Wire 8 mm thick leaves a spring coiler's last feed rolls through a guide that is split along the wire's axis, and this is its lower half. Measured back from the coil's upright centre line and from the wire's axis, the cutting and pitch tools need the first 20 mm, a pitch finger passes 14 mm below the axis as far as 36 mm back and slopes away behind that, the lower roll of 150 mm diameter turns about a point 185 mm back and 76 mm down, a stand and a clamp plate hold the guide 13 mm behind and 13 mm in front of the axis, and the stand's lug, 30 mm wide, rises to 14 mm below it, 83.5 mm back. Coils of 50 to 120 mm outside diameter may form under the wire, their first turn coming round with its back 4 mm in front of the axis; the scaly wire is pushed with up to 12 kN and bent just past the guide with 128 N m (1500 × 8³/6), and 40 pieces are needed a year.

Scaly wire scours the groove, so this half is D2 tool steel, milled soft, hardened, and ground on joint face and sides.

The groove is half of an 8.2 mm bore, which leaves 0.1 mm round the wire, and a bell mouth of 10 mm leads the wire's end in. The inlet end follows the roll 1.5 mm away and so supports the wire close to the grip. The nose stops 22 mm before the coil's centre line, 2 mm from the tools. A sharp end to the groove would score the wire that is bent down over it there, so this edge is rounded to 1 mm, and polished after hardening.

Towards the nose the height falls from 16 to 8 mm. Its corner is then 25.6 mm from the axis of a 50 mm coil, 0.6 mm clear; at full height it would reach inside the coil and strike the pitch finger, which now passes 3 mm clear. Larger coils still cross the nose, so its front is cut away on a 61 mm radius, down to 2.4 mm in front of the wire's axis.

A notch 30.1 mm wide and 2 mm deep fits over the stand's lug, which takes the push.

CAD program (build123d, mm):

```python
"""Lower exit guide. The origin lies on the wire's axis, 97.5 mm before the coil's centre line; X runs toward the coil, Y down and Z to the back."""

from build123d import *

def grid(us, vs):
    return [(u, v) for u in us for v in vs]


def both(size, about=0):
    return (about - size, about + size)


PLAY = 0.05  # a side, between the notch and the stand's lug
SLIP = 0.02
ROOT = 0.5
WIRE_D = 8
MODULE = 4
ROLL_TEETH = 38
ROLL_PITCH = 175
ROLL_D = 150
ROLL_X = [-570 + k * ROLL_PITCH for k in range(4)]
ROLL_Y = MODULE * ROLL_TEETH / 2
GUIDE_X = [ROLL_X[0] + (k - 0.5) * ROLL_PITCH for k in range(5)]
GUIDE_H, GUIDE_W, GUIDE_REACH, GUIDE_BORE = 16, 26, 57, WIRE_D + 0.2
EXIT_REACH = 75.5
EXIT_NOSE, EXIT_LIP, LARGEST_COIL = 8, 0.3 * WIRE_D, 120  # the nose's height, and how far it stands before the wire's axis where the coil comes round
EXIT_ROUND = 1  # radius on the groove's end at the nose, polished: the wire is bent down over it
BELL_MOUTH = (10, 5)  # where the wire enters a guide: diameter and length
EXIT_CLAMP_X, LUG_W, LUG_NOTCH = 14, 30, 2  # the posts' lugs stand in notches of the guides
CENTRE_X = 140
LOW, HIGH = (Align.CENTER, Align.CENTER, Align.MIN), (Align.CENTER, Align.CENTER, Align.MAX)
CUT = Mode.SUBTRACT
FACING = {"+Z": (0, 0, 0), "-Z": (180, 0, 0), "+X": (0, 90, 0), "-X": (0, -90, 0), "+Y": (-90, 0, 0), "-Y": (90, 0, 0)}


def on(side, level, points=((0, 0),)):
    """Places on the face that looks toward side; the points give the other two coordinates in the order x, y, z."""
    k = "XYZ".index(side[1])
    return [Location((*p[:k], level, *p[k:]), FACING[side]) for p in points]


def prism(points, span, along="Z", mode=Mode.ADD):
    """An outline of corners (u, v) or (u, v, radius), extruded over a span of the axis."""
    plane = {"X": Plane.YZ.offset(min(span)), "Y": Plane.XZ.offset(-max(span)), "Z": Plane.XY.offset(min(span))}[along]
    extrude(outline_on(plane, points), abs(span[1] - span[0]), dir=plane.z_dir, mode=mode)


def outline_on(plane, points):
    with BuildSketch(plane) as outline:
        Polygon(*[p[:2] for p in points], align=None)
        for p in points:
            if len(p) > 2:
                fillet(outline.vertices().sort_by_distance((p[0], p[1], 0))[0], p[2])
    return outline.sketch


def bored(places, d, depth):
    with Locations(*places):
        Cylinder(d / 2, depth, align=HIGH, mode=CUT)


def channel(sides, zs, span, along):
    """A slot from its floor up, with a radius in both corners."""
    prism([(sides[0], zs[1]), (sides[0], zs[0], ROOT), (sides[1], zs[0], ROOT), (sides[1], zs[1])], span, along, CUT)


EXIT_OUTLINE = [(-GUIDE_REACH, 0), (EXIT_REACH, 0), (EXIT_REACH, EXIT_NOSE), (EXIT_REACH / 2, GUIDE_H), (-GUIDE_REACH, GUIDE_H)]
EXIT_RELIEF = (CENTRE_X - GUIDE_X[-1], (LARGEST_COIL - WIRE_D) / 2)
outline = EXIT_OUTLINE
rolls = [-ROLL_PITCH / 2]
clamp_x = EXIT_CLAMP_X
front = -1

with BuildPart() as guide:
    prism(outline, both(GUIDE_W / 2))
    channel(both(LUG_W / 2 + PLAY, clamp_x), (GUIDE_H - LUG_NOTCH - SLIP, GUIDE_H), both(GUIDE_W / 2), "Z")
    bored(on("+Z", GUIDE_W / 2, grid(rolls, [ROLL_Y])), ROLL_D + 3, GUIDE_W)
    bored(on("+X", ROLL_PITCH / 2), GUIDE_BORE, ROLL_PITCH)
    with Locations(*on("+X", outline[0][0])):
        Cone(BELL_MOUTH[0] / 2, GUIDE_BORE / 2, BELL_MOUTH[1], align=LOW, mode=CUT)
    if front:
        bored(on("+Z" if front > 0 else "-Z", front * GUIDE_W / 2, [EXIT_RELIEF]), LARGEST_COIL + 2, GUIDE_W / 2 - EXIT_LIP)
    fillet(guide.edges().filter_by(GeomType.CIRCLE).sort_by(Axis.X)[-1], EXIT_ROUND)

result = guide.part
```
